Dirty air rises from a robot vacuum's floor into a dust bin that the user lifts out and lowers again every day, and the joint between them must not leak at about 500 Pa. With the centre of the chassis opening as datum, that opening measures 10 mm in x and 46 mm in y, with 2 mm corners, in a flat ABS floor; a bead 0.6 mm wide under the bin runs round it, 1.6 mm outside its edge, and comes to rest 2.1 mm above the floor. The bin's foot leaves room as far as 9.5 mm behind the centre, the bin should seat with only a few newtons, and 50,000 pieces a year are wanted.

The bin comes straight down, so a flat ring under the bead is enough, and nothing rubs when the bin is lifted. Soft, half-open foam seals at a small force. It is cut from the roll with a steel-rule die, and its adhesive back holds it to the chassis, where the user doesn't handle it.

The ring is 3 mm thick. The bead stops 2.1 mm above the floor, so it presses in by 0.9 mm, or 30%. That leaves some squeeze if the bin sits a few tenths high. With a thickness of 2 mm the bead wouldn't touch it at all.

The ring is 3.2 mm wide, which puts the bead on its middle with 1.3 mm of foam on each side for a bin that sits off centre. Its rear edge is then 8.2 mm from the centre, clear of the bin's foot. The inner edge follows the opening exactly, so no foam narrows the air's way.

CAD program (CadQuery, mm):

```python
"""Inlet gasket. X points forward; the origin lies 17.5 mm behind the centre of the opening, on the chassis floor."""

import cadquery as cq

THROAT_X, THROAT_HALF = (12.5, 22.5), 23
SEAL_T = 3
SEAL_W = 3.2


def opening(x, half, grow=0):
    """The plan of an air passage, or grown, of its seal."""
    return (
        cq.Sketch()
        .rect(x[1] - x[0] + 2 * grow, 2 * (half + grow))
        .vertices()
        .fillet(2 + grow)
        .reset()
    )


x = THROAT_X
half = THROAT_HALF

gasket = (
    cq.Workplane("XY", origin=((x[0] + x[1]) / 2, 0, 0))
    .placeSketch(opening(x, half, SEAL_W) - opening(x, half))
    .extrude(SEAL_T)
)

result = gasket
```
